A reflective sensor counts wheel turns by watching a bright aluminium sleeve, and it needs dark marks to see. The sleeve is 20.5 mm in diameter and 16 mm long, with a 0.3 mm chamfer at its free end and a flange at the other.

The sensor's head is 5.8 mm wide along the axle, centred 5.8 mm from the free end, and stands 1.65 mm off the sleeve at the nearest point. Its emitter and receiver sit 4.6 mm apart around the circumference. The wheel rolls 95 mm a turn at up to 4,000 rpm, and we want a signal edge at least every 30 mm of travel. Buyers fit the marks themselves, by hand. With 400 wheels a year, say how many marks each wheel needs; the present plan is two, so 800.

One mark gives two edges a turn, at best 48 mm apart, which is too coarse. Two marks give four. Each covers 100 degrees, so the longest step is 95 x 100 / 360 = 26 mm. Both the marks, at 18 mm, and the bare gaps, at 14 mm, are much longer than the 4.6 mm between emitter and receiver, so each gives a clear signal.

The mark is matt black self-adhesive PET film: matt so that it does not reflect like the metal around it, and adhesive so that a buyer needs no tool. It is cut flat and curved onto the sleeve. At 0.2 mm thick it leaves 1.45 mm to the sensor's head.

It is 15.4 mm wide, far more than the head needs. That nearly fills the sleeve, from the chamfer's edge to 0.3 mm short of the flange, so the sleeve itself shows the buyer whether the band is straight.

The model, in CadQuery:

```python
"""Encoder band. Matt black film on the sleeve, the encoder's target; it runs from +x toward +y."""

import cadquery as cq

SLEEVE_D = 20.5
BAND_T = 0.2
BAND_W = 15.4
BAND_ARC = 100

band = (
    cq.Workplane("XZ")
    .moveTo(SLEEVE_D / 2, 0)
    .rect(BAND_T, BAND_W, centered=False)
    .revolve(BAND_ARC, (0, 0, 0), (0, 1, 0))
)

result = band
```
